Design the cover that keeps grass and dust out of a rover's differential housing and comes off for service. Measure from the axle's centre: x toward the rover's middle, y along the axle, z up.

The housing's flat face is at x = −17. Its opening is 44 mm in y by 55 mm in z with 6.5 mm corners. The face reaches z = ±31 up to y = ±20, then slopes to z = ±17 at y = ±40. It has four M3 threads at (y, z) = (±30, ±16).

The crown wheel turns about y and sticks out of the opening to x = −25.4. In front, the steering servo's plate lies across at z = 26 to 29 with its near edge at x = −31, and the tie rod sweeps past at full lock as near as x = −32.5, so nothing may go beyond x = −31. Suspension brackets stand at y = ±40. The only loads are stones and handling. Twenty a year.

There are 5.6 mm between the crown wheel's teeth and the servo plate's limit, and the cover's roof has to fit in there with air on both sides. A 2 mm roof with its inner face at x = −27.5 leaves 2.1 mm to the teeth and 1.5 mm to the limit.

That makes a dome 12.5 mm high on a 3 mm flange. The inside repeats the housing's opening, 44 × 55 mm with 6.5 mm corners, so the same cutter suits both and no ledge is left at the joint. The side walls are 2 mm.

The flange follows the housing's outline but stops at y = ±36, 4 mm short of the brackets, so the cover passes between them. For service the tie rod comes off first. The cover has to move 8.4 mm outward to clear the crown wheel, and straight out the servo plate leaves it only 1.5 mm, so it first slides 8 mm down the housing's face, where the wheel leaves it 8.6 mm. That puts the dome's top at z = 21.5, under the plate, and the cover comes away outward and down. Four 3.4 mm holes clear the M3 screws. It is milled from 6061-T6 plate and anodised; at this number a pressing tool would never pay.

CAD program (CadQuery, mm):

```python
"""Axle cover."""

import cadquery as cq

CLEAR = {2.9: 3.2, 3: 3.4, 4: 4.5, 5: 5.5}  # clearance holes
HOUSING_Y, HOUSING_Z, HOUSING_CROWN_Y, HOUSING_END_Z = 40, 31, 20, 17
HOUSING_OUT = -17
POCKET_W = 44
POCKET_H = 55
POCKET_R = 6.5
COVER_T, COVER_DOME, COVER_WALL = 3, 12.5, 2
COVER_SCREWS = [(y, z) for y in (-30, 30) for z in (-16, 16)]


def mirrored(points):
    """The right half of an outline, completed about its second axis."""
    return [*points, *[(-p[0], *p[1:]) for p in reversed(points)]]


def housing_outline(x, reach=HOUSING_Y):
    end = HOUSING_END_Z + (HOUSING_Y - reach) * (HOUSING_Z - HOUSING_END_Z) / (HOUSING_Y - HOUSING_CROWN_Y)
    points = mirrored([(HOUSING_CROWN_Y, -HOUSING_Z), (reach, -end), (reach, end), (HOUSING_CROWN_Y, HOUSING_Z)])
    return cq.Workplane("YZ", origin=(x, 0, 0)).polyline(points).close()


plate = (
    housing_outline(HOUSING_OUT, HOUSING_Y - 4)
    .extrude(-COVER_T)
    .edges("|X and (<Y or >Y)")
    .fillet(1)
    .edges("|X and (<Z or >Z)")
    .fillet(8)
)
dome = (
    cq.Workplane("YZ", origin=(HOUSING_OUT, 0, 0))
    .rect(POCKET_W + 2 * COVER_WALL, POCKET_H + 2 * COVER_WALL)
    .extrude(-COVER_DOME)
    .edges("|X")
    .fillet(POCKET_R + COVER_WALL)
)
pocket = (
    cq.Workplane("YZ", origin=(HOUSING_OUT, 0, 0))
    .rect(POCKET_W, POCKET_H)
    .extrude(COVER_WALL - COVER_DOME)
    .edges("|X")
    .fillet(POCKET_R)
)
cover = (
    plate.union(dome)
    .cut(pocket)
    .faces(">X")
    .workplane(origin=(0, 0, 0))
    .pushPoints(COVER_SCREWS)
    .hole(CLEAR[3])
)

result = cover
```
